Design the fixed foot of a floor-standing welding robot; we need 300 a year. Datum: the vertical J1 axis at the floor face, x forward, z up.

- Floor: four M16 on a 390 mm square.
- J1 reducer: its output face sits at z = 141, diameter 176, with nine M12 on a 136 circle, screwed from below. It brings 3,200 N m of tilting moment.
- Centre: a 60 mm tube is pressed in under the reducer. A 36 mm harness comes from the back, lies in a loop on the floor and rises through it.
- Turret: a 474 mm disc turns above, its underside at z = 259. Its gear housing and the reducer hang below it, within a radius of 180.
- Stop pin: diameter 30, upright at x = -262, hit with up to 30 kN at z = 268.
- Back face, x = -292, z = 50: connector plate 268 × 92 in the middle; battery cover 82 × 92 at y = 179.
- Fork pockets: x = ±108, y = ±246, z = 94, two M12 each.
- Setting pin: at J1's zero an 8 mm hole through the turret's disc stands at x = -217, over one in the foot.
- Old grease leaves the reducer beside the centre tube and must get outside. An M6 earth lug is screwed to the foot.

Spatter and dripping water.

The tilting moment has to get from a 176 mm face to screws on a 390 mm square, with a harness lying in between. I cast a drum in ductile iron, 462 mm across at the top, 255 high and at least 10 thick in the wall. That leaves 4 mm under the turning disc.

The reducer stands on a 22 mm thick pedestal. The worst of its nine screws carries 4 × 3,200 / (9 × 0.136) = 10.5 kN. A skirt round the pedestal and six 12 mm ribs stiffen the 14 mm deck, and end about 45 above the floor, so that the harness's loop passes beneath them. At the back the harness comes in through an arch in the skirt, 80 wide, which reaches 76 above the floor.

The stop pin's post is 86 wide, which leaves 28 mm of iron on each side of a socket three diameters deep. Two holes through the wall drain the deck.

Sand casting gives drum, post, connector box and pocket pads in one piece. One core forms the room below the deck, and the outside tapers for draft.

The part in CadQuery (millimetres):

```python
"""Base."""

import math

import cadquery as cq

PLATE_T = 20  # floor plate
DISC_Z = 297  # top of the turret's disc, counted from the underside of the floor plate on which the base stands
PITCH = {3: 0.5, 4: 0.7, 5: 0.8, 6: 1, 8: 1.25, 10: 1.5, 12: 1.75, 16: 2, 20: 2.5}
TAP_DRILL = {3: 2.5, 4: 3.3, 5: 4.2, 6: 5, 8: 6.8, 10: 8.5, 12: 10.2, 16: 14, 20: 17.5}
CLEAR = {3: 3.4, 4: 4.5, 5: 5.5, 6: 6.6, 8: 9, 10: 11, 12: 13.5, 16: 18}
STOCK = 3  # machining allowance on castings
LEAD_IN = 0.6  # chamfer of seats and spigots
MIDDLE = [(0, 0)]


def top(z, x=0, y=0):
    return cq.Plane((x, y, z), (1, 0, 0), (0, 0, 1))


def under(z, x=0, y=0):
    return cq.Plane((x, y, z), (1, 0, 0), (0, 0, -1))


def right(y, x=0, z=0):
    """A face that looks to the robot's right, -y."""
    return cq.Plane((x, y, z), (1, 0, 0), (0, -1, 0))


def left(y, x=0, z=0):
    return cq.Plane((x, y, z), (1, 0, 0), (0, 1, 0))


def front(x, y=0, z=0):
    return cq.Plane((x, y, z), (0, 1, 0), (1, 0, 0))


def back(x, y=0, z=0):
    return cq.Plane((x, y, z), (0, 1, 0), (-1, 0, 0))


def polar(r, angle):
    return r * math.cos(math.radians(angle)), r * math.sin(math.radians(angle))


def circle_of(pcd, count, start=0):
    return [polar(pcd / 2, start + 360 * k / count) for k in range(count)]


def corners(a, b):
    return [(a / 2, b / 2), (-a / 2, b / 2), (-a / 2, -b / 2), (a / 2, -b / 2)]


class Holes:
    """Like holes in one face, whose z points out of the metal."""

    def __init__(self, face, spots, d, depth, kind="drilled", through=False):
        self.face = face
        self.spots = spots
        self.d = d
        self.depth = depth
        self.kind = kind  # drilled, tapped, reamed, seat (a close bore with a lead-in), pocket
        self.through = through

    @property
    def drill_depth(self):
        return self.depth + 2 * PITCH[self.d] if self.kind == "tapped" and not self.through else self.depth


def tapped(face, spots, m, depth, through=False):
    return Holes(face, spots, m, depth, "tapped", through)


def clearance(face, spots, m, depth):
    return Holes(face, spots, CLEAR[m], depth, "drilled", True)


def seat(face, d, depth, spots=MIDDLE):
    return Holes(face, spots, d, depth, "seat")


def zero_hole(face, spot, d, depth, through=False):
    """Each of J1 to J5 has a pair of these; a setting pin enters both when the axis stands at its zero."""
    return Holes(face, [spot], d, depth, "reamed", through)


def pocket(face, d, depth, spots=MIDDLE):
    return Holes(face, spots, d, depth, "pocket")


def cut(body, *groups):
    """Takes groups of holes out of a body. Through holes run out 1 past their depth."""
    for holes in groups:
        r, end = holes.d / 2, holes.depth + holes.through
        wall = [(r + LEAD_IN, 0), (r, -LEAD_IN)] if holes.kind == "seat" else [(r, 0)]
        wall.append((r, -end))
        if holes.drill_depth > holes.depth:
            wall += [(TAP_DRILL[holes.d] / 2, -end), (TAP_DRILL[holes.d] / 2, -holes.drill_depth)]
        profile = [(0, 0), *wall, (0, wall[-1][1])]
        tool = cq.Workplane("XZ").polyline(profile).close().revolve(360, (0, 0, 0), (0, 1, 0)).val()
        body = body.cut(cq.Workplane(holes.face).pushPoints(holes.spots).eachpoint(lambda loc: tool.moved(loc), True))
    return body


def boss(face, d, height, draft):
    """A drafted round boss that stands on a face; d is the diameter at its top."""
    grow = height * math.tan(math.radians(draft))
    return cq.Workplane(obj=cq.Solid.makeCone(d / 2 + grow, d / 2, height, face.origin, face.zDir))


def block(face, length, width, height):
    return cq.Workplane(face).rect(length, width).extrude(height)


def faced(face, d, reach=STOCK + 1):
    """The stock to mill off a face, inside a circle."""
    return cq.Workplane(face).circle(d / 2).extrude(reach)


def outline(points):
    """A sketch through corners (x, y) or (x, y, radius)."""
    sketch = cq.Sketch().polygon([p[:2] for p in [*points, points[0]]])
    for p in points:
        if len(p) > 2:
            corner = cq.selectors.NearestToPointSelector((p[0], p[1], 0))
            sketch = sketch.reset().vertices(corner).fillet(p[2])
    return sketch.reset()


def turned(points):
    """Revolves corners (r, z) or (r, z, radius) about z."""
    return cq.Workplane("XZ").placeSketch(outline(points)).revolve(360, (0, 0, 0), (0, 1, 0))


def rounded(length, width, radius, z=0):
    return cq.Sketch().rect(length, width).vertices().fillet(radius).reset().moved(cq.Location((0, 0, z)))


def pad(face, length, width, radius, height, draft):
    """A drafted pad with round corners that stands on a face; its sizes hold at the top."""
    grow = height * math.tan(math.radians(draft))
    ends = [rounded(length + 2 * g, width + 2 * g, radius + g, z) for z, g in ((0, grow), (height, 0))]
    return cq.Workplane(face).placeSketch(*ends).loft(ruled=True)


J1_OUT_D, J1_OUT_Z, J1_OUT_SPOTS, J1_OUT_M = 176, 60, circle_of(136, 9), 12  # output of the J1 reducer
BASE_W, BASE_CORNER, BASE_FLANGE = 480, 50, 24
DRUM_D, DRUM_H, DRUM_WALL = 462, 255, 10  # diameter at the top
DECK_Z, DECK_T = 120, 14
J1_SEAT = -76  # under the turret
CARRIER_Z = DISC_Z + J1_SEAT - J1_OUT_Z - PLATE_T
PEDESTAL_UNDER = CARRIER_Z - 22
POCKET_X, POCKET_Y, POCKET_Z = 108, 246, 94  # fork pockets: middle of the face that each is screwed to
BOX_X, BOX_W, BOX_Z, BOX_FACED = -292, 276, 50, 98  # connector box at the back
WINDOW, THROAT = (236, 64), (190, 66)
BASE_RIBS, RIB_T, ARCH = range(30, 360, 60), 12, (80, 76)  # the ribs and the hub's skirt carry the tilting moment; the harness comes in through the skirt's arch
RIB_FOOT = 46  # the harness's slack loop lies under ribs and skirt
POST_X, POST_W, POST_H = -262, 86, 189  # post of the J1 stop
HATCH_FACE, HATCH, HATCH_CORNER = back(BOX_X, 179, BOX_Z), (82, 92), 6  # beside the connector plate the encoders' cells have a cover of their own
CELL_ROOM, CELL_ROOM_DEPTH, CELL_WAY = (60, 70), 44, (20, 44)  # their room, and the way of their leads into the connector box
HATCH_THREADS = tapped(HATCH_FACE, corners(71, 81), 4, 9)
TUBE_SEAL = (60, 80, 8)
J1_ZERO_XY = (-217, 0)
BASE_SPOTS = corners(390, 390)
BASE_HOLES = clearance(under(0), BASE_SPOTS, 16, BASE_FLANGE)
BASE_SPOT_FACES = pocket(top(BASE_FLANGE + 1), 34, 6, BASE_SPOTS)
CARRIER_SEAT = seat(top(CARRIER_Z + 4), J1_OUT_D, 4)
CARRIER_SPOT_FACES = pocket(under(PEDESTAL_UNDER - 3), 22, 5, J1_OUT_SPOTS)
CARRIER_HOLES = clearance(under(PEDESTAL_UNDER), J1_OUT_SPOTS, J1_OUT_M, 22)
PEDESTAL_FACE = under(PEDESTAL_UNDER + 2)
CENTRE_SPOT_FACE = pocket(under(PEDESTAL_UNDER), 102, 2)
CENTRE_SEAT = seat(PEDESTAL_FACE, TUBE_SEAL[0], CARRIER_Z - PEDESTAL_FACE.origin.z)
J1_DRAIN = tapped(PEDESTAL_FACE, [polar(41, -135)], 10, CENTRE_SEAT.depth, True)  # the old grease of J1 leaves here, under the reducer
DRAIN_WALL, DRAIN_ANGLE = 12, 100
DRAIN_PORT = tapped(cq.Plane((*polar(235.5, DRAIN_ANGLE), 38), (0, 0, 1), (*polar(1, DRAIN_ANGLE), 0)), MIDDLE, 10, DRAIN_WALL, True)  # a hose leads it out through the drum
BASE_EARTH = tapped(under(DECK_Z - DECK_T - 4, -185), MIDDLE, 6, 10)  # its face stays bare
DECK_PORTS = tapped(top(DECK_Z), circle_of(280, 6), 10, DECK_T, True)  # they hold the casting while it is milled, and are plugged
WEEPS = [Holes(cq.Plane((*polar(234, a), DECK_Z + 4.5), (0, 0, 1), (*polar(1, a), 0)), MIDDLE, 8, 24, through=True) for a in (90, 130)]  # what gets in under the turret runs out here
BASE_ZERO = zero_hole(top(DRUM_H), J1_ZERO_XY, 8, 16)
POCKET_LEDGE = POCKET_Z - 41
POCKET_SCREWS = [(0, 18), (0, -18)]
POCKET_THREADS = [tapped(side(y, x, POCKET_Z), POCKET_SCREWS, 12, 20) for side, y in ((right, -POCKET_Y), (left, POCKET_Y)) for x in (POCKET_X, -POCKET_X)]
PANEL_SPOTS = [*corners(254, 78), *corners(84, 78)]
PANEL_THREADS = tapped(back(BOX_X, 0, BOX_Z), PANEL_SPOTS, 5, 10)
STOP_D = 30
STOP_SOCKET = seat(top(POST_H, POST_X), STOP_D, 3 * STOP_D)
STOP_THREAD = tapped(back(POST_X - 30, 0, POST_H - 52), MIDDLE, 8, 30 - STOP_D / 2, True)  # at the depth where the pin bears on neither side


def base_body():
    """The outside as cast: drum, square flange, pads for the pockets, connector box, battery box and stop post."""
    foot = DRUM_D / 2 + (DRUM_H - BASE_FLANGE) * math.tan(math.radians(1.1))
    body = turned([(0, -STOCK), (foot + 4, -STOCK), (foot + 4, BASE_FLANGE), (foot, BASE_FLANGE, 3.5), (DRUM_D / 2, DRUM_H), (0, DRUM_H)])
    body = body.union(pad(top(-STOCK), BASE_W, BASE_W, BASE_CORNER, BASE_FLANGE + STOCK, 2))
    for x, y in corners(2 * POCKET_X, 2 * (POCKET_Y + 2 - 42)):
        body = body.union(pad(top(-STOCK, x, y), 42, 84, 6, POCKET_Z + 38 + STOCK, 1.1))
    body = body.union(pad(top(-STOCK, BOX_X + 58.5), 120, BOX_W, 6, DECK_Z + STOCK, 1.1))
    body = body.union(pad(top(-STOCK, BOX_X + 24.5, HATCH_FACE.origin.y - 8), CELL_ROOM_DEPTH + 9, HATCH[0] + 26, 6, BOX_FACED + 4 + STOCK, 1.1))
    body = body.union(pad(top(DECK_Z - 10, POST_X + 17), 92, POST_W, 26, POST_H - DECK_Z + 10, 1.1))
    inner = DRUM_D / 2 - DRUM_WALL
    body = body.cut(turned([(0, CARRIER_Z + 4 + STOCK), (98, CARRIER_Z + 4 + STOCK), (100, DECK_Z, 8), (inner - 3, DECK_Z, 8), (inner, DRUM_H + 1), (0, DRUM_H + 1)]))
    return body.union(boss(top(DECK_Z - 1, *J1_ZERO_XY), 22, DRUM_H - DECK_Z + 1, 1.1))


def base_room():
    """The cored room under the deck, with the hub's skirt and six ribs, the way out through the connector box, and the room of the cells."""
    inner, roof = DRUM_D / 2 - DRUM_WALL + 2, DECK_Z - DECK_T
    room = turned([(0, -STOCK), (inner + 2, -STOCK), (inner - 1, roof, 8), (101, roof, 6), (98.5, RIB_FOOT - 2, 3), (89, RIB_FOOT - 2, 3), (86, PEDESTAL_UNDER, 4), (0, PEDESTAL_UNDER)])
    for angle in BASE_RIBS:
        rib_face = cq.Plane((*polar(163, angle), roof + 5), (*polar(1, angle), 0), (0, 0, -1))
        room = room.cut(pad(rib_face, 138, RIB_T, 2, roof + 5 - RIB_FOOT, 1.5))
    room = room.cut(boss(under(BASE_EARTH.face.origin.z + 5, -185), 24, 5 + STOCK, 5))
    half, high = ARCH[0] / 2, ARCH[1]
    arch = outline([(-half - 2, 20), (half + 2, 20), (half, high, 20), (-half, high, 20)])
    room = room.union(cq.Workplane(front(-108)).placeSketch(arch).extrude(38))
    ways = ((0, WINDOW), (30, WINDOW), (62, THROAT), (102, THROAT))
    sections = [rounded(*size, 10, x) for x, size in ways]
    room = room.union(cq.Workplane(front(BOX_X - 8, 0, BOX_Z)).placeSketch(*sections).loft(ruled=True))
    room = room.union(pad(back(BOX_X + CELL_ROOM_DEPTH, HATCH_FACE.origin.y, BOX_Z), *CELL_ROOM, HATCH_CORNER, CELL_ROOM_DEPTH + 8, 0))
    cell_way_face = left(THROAT[0] / 2 - 10, BOX_X + CELL_ROOM_DEPTH - CELL_WAY[0] / 2 - 1, BOX_Z + 6)
    return room.union(pad(cell_way_face, *CELL_WAY, 6, HATCH_FACE.origin.y - THROAT[0] / 2, 0))


base = base_body().cut(base_room())
base = base.cut(block(under(0), 800, 800, 10))
base = base.cut(block(back(BOX_X, 0, BOX_FACED / 2), BASE_W, BOX_FACED, 10))
for side, y in ((right, -POCKET_Y), (left, POCKET_Y)):
    base = base.cut(block(side(y, 0, POCKET_LEDGE + 50), 400, 100, 10))
base = base.cut(faced(CARRIER_SEAT.face, 204))
base = base.cut(faced(BASE_EARTH.face, 30))
base = cut(base, DECK_PORTS, *WEEPS, BASE_HOLES, BASE_SPOT_FACES, CARRIER_SEAT, CARRIER_SPOT_FACES, CARRIER_HOLES, CENTRE_SPOT_FACE, CENTRE_SEAT, J1_DRAIN)
base = cut(base, BASE_EARTH, BASE_ZERO, *POCKET_THREADS, PANEL_THREADS, HATCH_THREADS, DRAIN_PORT, STOP_SOCKET, STOP_THREAD)

result = base
```
